A child's short forearm limb, 46 mm wide at the elbow and 24 mm near its end, must carry a 345 g powered arm and a 1 kg object without a harness; this part holds the limb. It is made to a scan, 300 different ones a year, and touches sweaty skin all day. Distances run back from the wrist face. A 2 mm forearm shell surrounds the part and takes four M2.5 screws between 158 and 178 mm. A 3 mm wall inside the shell, at 105.5 mm, offers a 12 mm bore, 10 mm off the axis toward the elbow crease and leaning 25°. Two electrodes of 27 × 18 mm, centred at 139.5 mm on opposite sides, must reach the skin; each has a flange 1.8 mm wide, which lies 3.4 mm above its skin face and squeezes a gasket to 0.4 mm, and two M2 screws 23.6 mm apart. The fitter needs to see the skin.

The fitter looks for pressure marks through the wall, so the material is clear: PETG, printed solid, standing on its closed end, then polished for the skin.

The arm hangs by the brim. Pads of up to 4.5 mm close in behind the bony points of the elbow, while the edge is cut forward and flared at the crease, so that the elbow can bend. Its lip is rounded to 1.6 mm.

The wall is 3.9 mm thick because of the threaded inserts for the shell's screws: their holes stop about 0.75 mm short of the limb's side. Bosses fill the gap out to the shell at each screw.

An 11.7 mm peg on the closed end enters the shell's bore with 0.15 mm of play a side and a 1 mm chamfer, and shares the arm's bending with the screws. The electrode windows have 0.25 mm of play all round, with a flat seat for each flange's gasket, raised under the screws and sunk into the wall at the window's ends.

The model, in CadQuery:

```python
"""Socket."""

import math
import cadquery as cq

SHELL_WALL, SOCKET_WALL, SOCKET_PLAY, COLLAR_L = 2, 3.9, 0.15, 8  # the socket's wall covers the inserts on the limb's side; the shell ends COLLAR_L short of the wrist face
FOREARM = [(-205, 28, 10.5, 69), (-186, 29.6, 1, 60.5), (-168, 29.3, -7.3, 52), (-153, 29, -14.4, 44.6), (-135, 28, -18.5, 39), (-114, 26, -20, 32.5), (-90, 24.5, -23, 25.5),
           (-66, 24.5, -27, 23), (-48, 24.5, -27.5, 22), (-34, 22.8, -24.5, 21), (-24, 20.8, -20.8, 20.8), (-14, 18.8, -18.8, 18.8), (-COLLAR_L, 17.5, -17.5, 17.5)]
STUMP = [(-157, 26.5, -9.5, 44), (-148, 23.3, -9, 40.6), (-136, 19.5, -7.5, 36.4), (-124, 16, -5, 30.5)]  # the socket's outside where it leaves the shell
STUMP_END = -108
BRIM_TRIM = [(0, -172, 1, 4.5), (22, -167, 1.5, 4), (40, -164, 4, 2), (54, -155, 5.5, 0), (70, -141, 4.5, 0), (90, -138, 4.5, 0), (110, -143.5, 3.5, 0), (125, -159, 2, 0), (138, -174, 1, 0.5), (152, -185, 1, 3),
             (172, -189.5, 1, 4), (205, -189.5, 1, 3.5), (240, -186, 1, 2.5), (275, -185, 1, 2.5), (310, -185, 1, 2.5), (338, -180, 1, 3.5)]
LIP_REACH, LIP_R, PAD_L = 4, 1.6, 14
SOCKET_SCREWS = [(-178, -1, 33), (-158, -1, 19), (-171, 1, 12), (-158, 1, 24)]  # x, side, z
SOCKET_BOSS = 7.5
INSERT_D = 3.5
INSERT_L = 3
INSERT_ROOM = 0.3
SOCKET_WAY, PEG_D, PEG_Z, PEG_ROOT, PEG_END, PEG_LEAD_IN = (-1, 0, 0.475), 12, 10, -111, -102.5, 1
CROSS_WALL_X = -105.5
PEG = cq.Plane((CROSS_WALL_X, 0, PEG_Z), normal=SOCKET_WAY)
ELECTRODE_L = 27
ELECTRODE_W = 18
ELECTRODE_R = 3
ELECTRODE_X, ELECTRODE_Y, ELECTRODE_Z, ELECTRODE_TILT, ELECTRODE_ROLL = -139.5, 15, 13.5, 14, 20
EAR_Y = 11.8
EAR_Z = 3.4
EAR_W = 5.6
EAR_INSERT_D = 3
FLANGE_W = 1.8
WINDOW_PLAY = 0.25
GASKET_SQUEEZED = 0.4


def between(rows, x):
    """The values of a table at x, on curves that pass through its rows and never overshoot them."""
    x = min(max(x, rows[0][0]), rows[-1][0])
    k = min(sum(r[0] <= x for r in rows), len(rows) - 1) - 1
    step = rows[k + 1][0] - rows[k][0]
    t, values = (x - rows[k][0]) / step, []
    for i in range(1, len(rows[0])):
        rates = [(b[i] - a[i]) / (b[0] - a[0]) for a, b in zip(rows, rows[1:])]
        slopes = [rates[0], *(2 * p * q / (p + q) if p * q > 0 else 0 for p, q in zip(rates, rates[1:])), rates[-1]]
        values.append((1 + 2 * t) * (1 - t) ** 2 * rows[k][i] + t * (1 - t) ** 2 * step * slopes[k] + t * t * (3 - 2 * t) * rows[k + 1][i] + t * t * (t - 1) * step * slopes[k + 1])
    return values


def ramp(x, start, end):
    t = min(max((x - start) / (end - start), 0), 1)
    return t * t * (3 - 2 * t)


def curve(point, spans=4):
    """A spline through point(0) to point(1), tangent to that function at both ends."""
    ends = [(point(t + 1e-4) - point(t - 1e-4)) * (1 / (2e-4 * spans)) for t in (0, 1)]
    return cq.Edge.makeSpline([point(k / spans) for k in range(spans + 1)], tangents=ends, parameters=list(range(spans + 1)), scale=False)


def oval(centre, way, half_width, half_height, angle):
    across = (cq.Vector(0, 1, 0) - way * way.y).normalized()
    return centre + across * (half_width * math.cos(math.radians(angle))) + way.cross(across) * (half_height * math.sin(math.radians(angle)))


def on_outline(x, half, z0, z1, angle):
    return oval(cq.Vector(x, 0, (z0 + z1) / 2), cq.Vector(1, 0, 0), half, (z1 - z0) / 2, angle)


def limb_outline(x, half, z0, z1):
    return cq.Wire.assembleEdges([curve(lambda t: on_outline(x, half, z0, z1, a + 180 * t), 8) for a in (90, 270)])


def inset(rows, x, wall):
    """A row of the table at x, wall inside its sloping skin."""
    here, before, after = (between(rows, x + d) for d in (0, -2, 2))
    return [v + way * wall * math.hypot(1, (b - a) / 4) for v, a, b, way in zip(here, before, after, (-1, 1, -1))]


def forearm_form(wall):
    start, end = FOREARM[0][0] - wall, FOREARM[-1][0] + wall
    return cq.Solid.makeLoft([limb_outline(x, *inset(FOREARM, x, wall)) for x in (start + (end - start) * k / 26 for k in range(27))])


SOCKET = [(x, *inset(FOREARM, x, SHELL_WALL + SOCKET_PLAY)) for x in (-205, -196, -188, -180, -172, -164)] + STUMP


def socket_dome(wall):
    """Outlines of the socket's closed end, from its tip back; wall inside its skin."""
    end, rings = STUMP[-1][0], []
    half, z0, z1 = inset(SOCKET, end, wall)
    for angle in map(math.radians, range(82, 16, -11)):
        share, depth = math.cos(angle) / math.cos(math.radians(16)), (math.sin(angle) - math.sin(math.radians(16))) / (1 - math.sin(math.radians(16)))
        rings.append((end + (STUMP_END - wall - end) * depth, half * share, (z0 + z1) / 2 - (z1 - z0) / 2 * share, (z0 + z1) / 2 + (z1 - z0) / 2 * share))
    return rings


def socket_form(wall):
    stations = [STUMP[-1][0] - 5 * k for k in range(10)]
    return cq.Solid.makeLoft([limb_outline(*ring) for ring in (*socket_dome(wall), *((x, *inset(SOCKET, x, wall)) for x in stations))])


def lipped_wall(rows, trim, wall, reach, radius, steps, dome):
    """A wall from the last of its rows back to its trim line, where it flares over reach and ends in a lip of that radius; a dome closes its other end."""
    line, start = [(angle + turn, *values) for turn in (-360, 0, 360) for angle, *values in trim], rows[-1][0]
    sections = {}

    def skin(x, angle, depth=0.0):
        return on_outline(x, *inset(rows, x, depth), angle)

    def section(angle):
        """Points of the wall at one angle: up its outside, over the lip, and down its inside."""
        if angle in sections:
            return sections[angle]
        root, flare, pad = between(line, angle)
        along = skin(between(line, angle + 10)[0], angle + 10) - skin(between(line, angle - 10)[0], angle - 10)
        out = (skin(root - 1, angle) - skin(root + 1, angle)).cross(along).normalized()
        onward, under = along.cross(out).normalized(), root - out.x * (wall + pad)
        outside, inside = ([*(on_outline(*ring, angle) for ring in dome(depth)), *(skin(x, angle, depth + more * ramp(x, end + PAD_L, end)) for x in (start + (end - start) * k / steps for k in range(steps + 1)))]
                           for end, depth, more in ((root, 0, 0), (under, wall, pad)))
        tip = outside[-1] + onward * (reach + radius) + out * (flare - radius)
        middle = tip - onward * (tip - inside[-1]).dot(onward)
        lip = [outside[-1] + onward * (reach * k / 3) + out * (flare * ramp(k, 0, 3)) for k in (1, 2)]
        lip += [tip - onward * (radius * (1 - math.sin(a))) + out * (radius * math.cos(a)) for a in map(math.radians, (0, 30, 60))]
        lip += [middle + (tip - middle) * math.cos(a) + (inside[-1] - middle) * math.sin(a) for a in map(math.radians, range(0, 90, 15))]
        sections[angle] = [*outside, *lip, *inside[::-1]]
        return sections[angle]

    rings = [cq.Wire.assembleEdges([curve(lambda t: section((a + 180 * t) % 360)[k], 18) for a in (90, 270)]) for k in range(len(section(90)))]
    # each band is the two side faces of a loft, without its end caps
    bands = [face for k in range(0, len(rings) - 1, 3) for face in cq.Solid.makeLoft(rings[k:k + 4]).Faces()[:2]]
    ends = [cq.Face.makeFromWires(rings[0]), cq.Face.makeFromWires(rings[-1])]
    return cq.Solid.makeSolid(cq.Shell.makeShell([*bands, *ends])).fix()


def screw_seat(x, side, z):
    """A frame on the shell's skin, z outward."""
    def skin(x, z):
        half, z0, z1 = between(FOREARM, x)
        return cq.Vector(x, side * half * math.sqrt(1 - ((2 * z - z0 - z1) / (z1 - z0)) ** 2), z)
    normal = (skin(x, z + 0.5) - skin(x, z - 0.5)).cross(skin(x + 0.5, z) - skin(x - 0.5, z)) * side
    return cq.Location(cq.Plane(skin(x, z), normal=normal))


def electrode_block(grow, z, height):
    """The outline of an electrode, grown all round and extruded from z."""
    return (
        cq.Workplane("XY", origin=(0, 0, z))
        .rect(ELECTRODE_L + 2 * grow, ELECTRODE_W + 2 * grow)
        .extrude(height)
        .edges("|Z")
        .fillet(ELECTRODE_R + grow)
    )


def electrode_flange(grow, z, height):
    """The flange round an electrode with its two ears, grown all round."""
    ears = cq.Workplane("XY", origin=(0, 0, z)).slot2D(2 * EAR_Y + EAR_W + 2 * grow, EAR_W + 2 * grow, 90).extrude(height)
    return electrode_block(FLANGE_W + grow, z, height).union(ears)


def pin(diameter, length):
    """A cylinder down from the origin."""
    return cq.Workplane("XY").circle(diameter / 2).extrude(-length)


def placed(tool, places):
    """Copies of a tool at these places."""
    return cq.Workplane(obj=cq.Compound.makeCompound([tool.val().moved(place) for place in places]))


windows = [
    cq.Location((ELECTRODE_X, 0, ELECTRODE_Z), (1, 0, 0), -side * (90 + ELECTRODE_ROLL)) * cq.Location((0, 0, ELECTRODE_Y), (0, 1, 0), ELECTRODE_TILT)
    for side in (-1, 1)
]
ear_seat = EAR_Z - GASKET_SQUEEZED
ears = [w * cq.Location((0, side * EAR_Y, ear_seat)) for w in windows for side in (-1, 1)]
seats = [screw_seat(*s) for s in SOCKET_SCREWS]

bosses = placed(pin(SOCKET_BOSS, SHELL_WALL + INSERT_L), seats).intersect(cq.Workplane(obj=forearm_form(SHELL_WALL + 0.03)))

# seats of the electrodes' gaskets
collars = placed(electrode_flange(0, ear_seat, -8), windows).cut(cq.Workplane(obj=socket_form(SOCKET_WALL / 2)))

peg = (
    cq.Workplane(PEG)
    .cylinder(2 * PEG_D, PEG_D / 2 - SOCKET_PLAY)
    .intersect(cq.Workplane("YZ", origin=(PEG_ROOT, 0, PEG_Z)).rect(3 * PEG_D, 3 * PEG_D).extrude(PEG_END - PEG_ROOT))
    .faces(">X")
    .edges()
    .chamfer(PEG_LEAD_IN)
)

socket = (
    cq.Workplane(obj=lipped_wall(SOCKET, BRIM_TRIM, SOCKET_WALL, LIP_REACH, LIP_R, 15, socket_dome))
    .union(bosses)
    .union(collars)
    .union(peg)
    .cut(placed(pin(INSERT_D, SHELL_WALL + INSERT_L + INSERT_ROOM), seats))
    .cut(placed(electrode_block(WINDOW_PLAY, -6, 12), windows))
    .cut(placed(electrode_flange(WINDOW_PLAY, ear_seat, 4), windows))
    .cut(placed(pin(EAR_INSERT_D, INSERT_L + INSERT_ROOM), ears))
)

result = socket
```
